We need the rear closure of the dispenser's base, carrying everything that plugs in. A fitter must be able to take it off from behind while the machine stands on its bench. Look at it from outside: x from the middle, heights from the bench.

The side frames are 517.3 apart. The floor's underside is at 13.5 and the plate above has its underside at 122.1. Two posts offer M4 threads at x ±252.3, heights 62 and 94.

To be fitted:
- C14 inlet module at x 190, height 70: body 27 x 47, M3 screws 40 apart across.
- 60 mm fan at x -170, height 68: M4 on a 50 square, blowing out.
- Port block at x -70, height 90: sockets within 64 x 14, M3 threads 84 apart.
- Reset button, M12, at x -5, height 90.

Plugs are pushed and pulled by hand. The panel must be earthed. Yearly need: 40.

Four screws from the rear have to be the only fastening, so the stiffness must come from the panel's own shape. I bend a 20 mm flange at top and bottom of a 1.52 mm 5052 sheet. The upper flange slides in under the plate above and the lower one under the floor, so both edges are closed without a screw, and the panel draws straight back. At 517.3, just the distance between the side frames, it would jam, since the coat adds about 0.15. So I make it 516.3 wide, which leaves 0.5 at each side, or about 0.4 once it is coated.

All openings are laser-cut. The inlet gets 27.5 x 47.5 with M3 clinch nuts beside it, since its screws go in from outside. The port block has its own threads, so plain holes do there.

The fan's guard is cut into the sheet: nine slots 4 mm high with 2 mm webs, in a round field about 58 mm across. That saves a separate grille and leaves about 1,600 mm² open.

An earth stud sits in the upper flange, and the coat is masked round it on the inside, so that the earth lug meets bare metal. The edges are broken before powder coating, because hands hold them at every service.

CAD program (build123d, mm):

```python
"""Connector panel."""

import math
from typing import NamedTuple
from build123d import *

DOWN = (0, 0, -1)
FRONT = (0, -1, 0)
REAR = (0, 1, 0)
SHEET = 1.52
PLATE = 6.35
DATUM_T = 7.94
BAR_S = 12.7
WIDTH = 530
DEPTH = 470
INSIDE = WIDTH / 2 - PLATE
SIDE_GAP = 0.5  # to each side frame, so that the coated panel draws straight back
FOOT_H = 13.5
BASE_LOW = FOOT_H - SHEET
DATUM = 130
BASE_TOP = DATUM - DATUM_T
FLANGE = 20
FLANGE_HOLE = 12
PANEL_POST_Z = 78
PANEL_POST_REAR = 16
INLET_AT, FAN_AT, PORTS_AT, RESET_AT = (190, 70), (-170, 68), (-70, 90), (-5, 90)
FLANGE_EARTH_X = 130
CLEARANCE = {2: 2.4, 2.5: 2.9, 3: 3.4, 4: 4.5, 5: 5.5, 6: 6.6}
COUNTERBORE = {2: 4.4, 2.5: 5, 3: 6, 4: 7.5}
CLINCH_HOLE = {3: 4.2, 4: 5.4}


class Holes(NamedTuple):
    """Like holes that start at spots and run one way."""

    spots: list
    along: tuple
    d: float
    depth: float
    through: bool = True
    tap: float = 0
    pitch: float = 0
    thread: float = 0
    ream: bool = False
    sink: float = 0
    seat: float = 0
    seat_depth: float = 0


def clearance(spots, along, size, thick, seat_depth=0):
    return Holes(spots, along, CLEARANCE[size], thick, seat=COUNTERBORE[size] if seat_depth else 0, seat_depth=seat_depth)


def drill(table):
    """Cuts a table of holes into the part that is being built."""
    for h in table.values():
        r = (h.tap or h.d) / 2
        rim = [(h.seat / 2, 0), (h.seat / 2, h.seat_depth), (r, h.seat_depth)] if h.seat else [(h.sink / 2, 0), (r, h.sink / 2 - r)] if h.sink else [(r, 0)]
        wall = [(r, h.thread), (h.d / 2, h.thread), (h.d / 2, h.depth)] if h.tap and h.thread < h.depth else [(r, h.depth)]
        point = (0, h.depth + (0 if h.through else 0.3 * h.d))
        tool = Solid.revolve(Face(Wire.make_polygon([(a, 0, b) for a, b in [(0, 0), *rim, *wall, point]])), 360, Axis.Z)
        with Locations(*[Plane(spot, z_dir=h.along) for spot in h.spots]):
            add(tool, mode=Mode.SUBTRACT)


def grid(xs, ys, zs):
    """Every point with one of these x, y and z."""
    xs, ys, zs = (v if isinstance(v, (tuple, list)) else [v] for v in (xs, ys, zs))
    return [(x, y, z) for x in xs for y in ys for z in zs]


def about(middle, half):
    return (middle - half, middle + half)


def both(half):
    return (-half, half)


def span(xs, ys, r=0, mode=Mode.ADD):
    """A rectangle between these limits, in the open sketch."""
    with Locations((sum(xs) / 2, sum(ys) / 2)):
        w, h = abs(xs[1] - xs[0]), abs(ys[1] - ys[0])
        RectangleRounded(w, h, r, mode=mode) if r else Rectangle(w, h, mode=mode)


def corners(sketch, points):
    """The sketch's vertices that lie nearest to these points."""
    return [sketch.vertices().sort_by_distance((*p, 0))[0] for p in points]


def outline(*points):
    """A polygon of points (x, y) or (x, y, corner radius)."""
    with BuildSketch() as sketch:
        Polygon(*[p[:2] for p in points], align=None)
        for r in sorted({p[2] for p in points if len(p) > 2}):
            fillet(corners(sketch, [p[:2] for p in points if p[2:] == (r,)]), r)
    return sketch.sketch


def bent_section(points, t, r):
    """The section of a bent sheet that lies to the left of a line through the points; r is the inside radius."""
    line = [Vector(p) for p in points]
    left = [Vector(a.Y - b.Y, b.X - a.X).normalized() for a, b in zip(line, line[1:])]
    near, far = [points[0]], [tuple(line[0] + left[0] * t)[:2]]
    for p, m, n in zip(line[1:], left, left[1:]):
        q, radii = p + (m + n) * (t / (1 + m.dot(n))), (r + t, r) if m.cross(n).Z > 0 else (r, r + t)
        near.append((p.X, p.Y, radii[0]))
        far.append((q.X, q.Y, radii[1]))
    return outline(*near, points[-1], tuple(line[-1] + left[-1] * t)[:2], *far[::-1])


def base_channel():
    """The panel's section: a face with a flange at top and bottom."""
    return Plane.YZ * bent_section([(FLANGE, BASE_TOP), (0, BASE_TOP), (0, BASE_LOW), (FLANGE, BASE_LOW)], SHEET, SHEET)


FLANGE_EARTH = Holes([(FLANGE_EARTH_X, FLANGE_HOLE, BASE_TOP)], DOWN, 4, SHEET)
INLET_SCREW, FAN_SCREW, PORTS_SCREW = 20, 25, 42
PANEL_POST_AT = (INSIDE - BAR_S / 2, DEPTH - SHEET - BAR_S / 2)
CONNECTOR_PANEL_HOLES = {
    "posts": clearance(grid(both(PANEL_POST_AT[0]), 0, about(PANEL_POST_Z, PANEL_POST_REAR)), REAR, 4, SHEET),
    "earth": FLANGE_EARTH,
    "inlet nuts": Holes(grid(about(INLET_AT[0], INLET_SCREW), SHEET, INLET_AT[1]), FRONT, CLINCH_HOLE[3], SHEET),
    "fan": clearance(grid(about(FAN_AT[0], FAN_SCREW), 0, about(FAN_AT[1], FAN_SCREW)), REAR, 4, SHEET),
    "ports": clearance(grid(about(PORTS_AT[0], PORTS_SCREW), 0, PORTS_AT[1]), REAR, 3, SHEET),
    "reset": Holes([(RESET_AT[0], 0, RESET_AT[1])], REAR, 12.5, SHEET),
}
holes = CONNECTOR_PANEL_HOLES

with BuildPart() as panel:
    extrude(base_channel(), INSIDE - SIDE_GAP, both=True)
    with BuildSketch(Plane.XZ):
        span(about(INLET_AT[0], 13.75), about(INLET_AT[1], 23.75))  # IEC 60320 C14 module
        span(about(PORTS_AT[0], 35), about(PORTS_AT[1], 9), 2)
        for rise in range(-24, 25, 6):
            with Locations((FAN_AT[0], FAN_AT[1] + rise)):
                SlotOverall(round(2 * math.sqrt(28**2 - rise**2)), 4)
    extrude(amount=-SHEET, mode=Mode.SUBTRACT)
    drill(holes)

result = panel.part
```
